Inside a small sealed drive, a frameless motor turns a strain wave reducer on the same axis. One plate between them carries the rotor's bearing and holds the reducer's fixed ring. Rotor and plate are built on the bench and slipped in as a unit.

From the motor axis, with z = 0 on the housing's floor and outward positive:

- housing bore 40 mm, shared with the fixed ring, which starts at z 5;
- ring screws: six M3 × 10 on a 17.5 mm radius, with 5 mm of thread beyond the ring;
- housing threads: M4 on a 25.5 mm radius, at 105° and 175°;
- ball bearing 5 × 11 × 5 mm, z −1 to 4;
- stator up to z −0.5, with a 23 mm bore;
- reaction torque: 11 N m peak.

300 plates are needed a year. The room is dry and greased.

Bearing and reducer ring must share an axis, so the plate's rim is a close fit of 39.98 mm in the same 40 mm bore as the ring. Rim and bearing seat are milled in one set-up.

There are only 5 mm between floor and ring, and the bearing alone is 5 mm wide. A 15 mm boss therefore reaches 1 mm below the floor, just into the stator's bore. That leaves a 1 mm ledge behind the bearing, with a 9 mm hole for the shaft.

The torque enters through six M3 threads: 11,000 / (6 × 17.5) = 105 N each. It leaves through two ears. These stand only 70° apart, so their forces make a couple over 2 × 25.5 × sin 35° = 29.25 mm: 11,000 / 29.25 = 376 N each. Tightened to 2 N m, an M4 screw clamps with about 2.8 kN, and at a friction of 0.15 on clean, dry faces it holds 420 N. That clamp can fall short by a quarter, though, and 315 N would let the plate shift. Within 0.02 mm its rim then meets the bore, which takes the side force, and each ear needs only 11,000 / (2 × 25.5) = 216 N. Two screws also free the whole unit for repair.

The ears are 8 mm wide and run into the rim with 2.7 mm fillets. 6061-T6 plate is strong enough and quick to mill.

The model, in build123d:

```python
"""Motor plate. It shares the circular spline's seat, and carries the rotor's bearing next to the wave generator."""

import math
from build123d import *

CLEAR = {2.5: 2.9, 3: 3.4, 4: 4.5, 5: 5.5}
BEARINGS = {"684": (4, 5.6, 9, 4), "685": (5, 6.9, 11, 5), "6801": (12, 14.9, 21, 5), "6901": (12, 15.8, 24, 6), "CRBH208": (20, 26, 36, 8)}  # bore, inner ring, outside, width
SLIP = 0.02
LEAD_IN = 0.3
W_FLOOR = 51
W_SEAT = 56
MOTOR_EAR_R = 25.5
MOTOR_EAR_ANGLES = (105, 175)
MOTOR_PLATE_T = W_SEAT - W_FLOOR
SPLINE_D = 40
SPLINE_R = 17.5
SPLINE_ANGLES = CUP_ANGLES = range(30, 360, 60)
CUT = Mode.SUBTRACT
AXES = {"x": Vector(1, 0, 0), "y": Vector(0, 1, 0), "z": Vector(0, 0, 1)}


def across(axis, at):
    """The sketch plane square to an axis; its coordinates are the other two axes in alphabetical order."""
    return {"x": Plane.YZ.offset(at), "y": Plane.XZ.offset(-at), "z": Plane.XY.offset(at)}[axis]


def polar(radius, angles, centre=(0, 0)):
    return [(centre[0] + radius * math.cos(math.radians(a)), centre[1] + radius * math.sin(math.radians(a))) for a in angles]


def each_corner(corners):
    """Each corner (a, b, radius) of a closed outline with the directions into and out of it."""
    points = [Vector(c[:2]) for c in corners]
    for k, (p, c) in enumerate(zip(points, corners)):
        yield p, (c[2] if len(c) > 2 else 0), (p - points[k - 1]).normalized(), (points[(k + 1) % len(points)] - p).normalized()


def outline(corners, plane=Plane.XY):
    """A sketch of a polygon whose corners are rounded each to its own radius."""
    ends = []
    for p, r, come, go in each_corner(corners):
        back = r * math.tan(math.radians(come.get_angle(go)) / 2)
        ends.append((p - come * back, p + go * back, come))
    with BuildSketch(plane) as sketch:
        with BuildLine():
            for k, (start, end, come) in enumerate(ends):
                if (start - ends[k - 1][1]).length > 1e-6:
                    Line(ends[k - 1][1], start)
                if (end - start).length > 1e-6:
                    TangentArc(start, end, tangent=come)
        make_face()
    return sketch.sketch


def lathe(points, rows, axis="z", mode=Mode.ADD):
    """A revolved feature at each point; rows are (diameter, station along the axis)."""
    for point in points:
        plane = across(axis, 0)
        origin = plane.from_local_coords(point)
        section = Plane(origin, plane.x_dir, plane.x_dir.cross(AXES[axis]))
        profile = [(0, rows[0][1]), *[(d / 2, at) for d, at in rows], (0, rows[-1][1])]
        revolve(outline(profile, section), Axis(origin, AXES[axis]), mode=mode)


def boss(points, d, start, end, axis="z"):
    lathe(points, [(d, start), (d, end)], axis)


def hole(points, d, start, end, axis="z"):
    lathe(points, [(d, start), (d, end)], axis, CUT)


def seat(points, d, mouth, end, axis="z"):
    """A fitted bore with a lead-in at its mouth."""
    lathe(points, [(d + 2 * LEAD_IN, mouth), (d, mouth + math.copysign(LEAD_IN, end - mouth)), (d, end)], axis, CUT)


CENTRE = [(0, 0)]

ears = polar(MOTOR_EAR_R, MOTOR_EAR_ANGLES)
rim = (SPLINE_D - SLIP) / 2
with BuildPart() as p:
    with BuildSketch() as plan:
        Circle(rim)
        for ear in ears:
            SlotCenterPoint((ear[0] / 2, ear[1] / 2), ear, 8)
        fillet([v for v in plan.vertices() if abs(math.hypot(v.X, v.Y) - rim) < 0.01 and abs(v.Y) > 1], 2.7)
    extrude(amount=MOTOR_PLATE_T)
    boss(CENTRE, 15, -1, 0)
    seat(CENTRE, BEARINGS["685"][2], -1, MOTOR_PLATE_T - 1)
    hole(CENTRE, 9, 0, MOTOR_PLATE_T)
    hole(ears, CLEAR[4], 0, MOTOR_PLATE_T)
    hole(polar(SPLINE_R, SPLINE_ANGLES), 3, 0, MOTOR_PLATE_T)

result = p.part
```
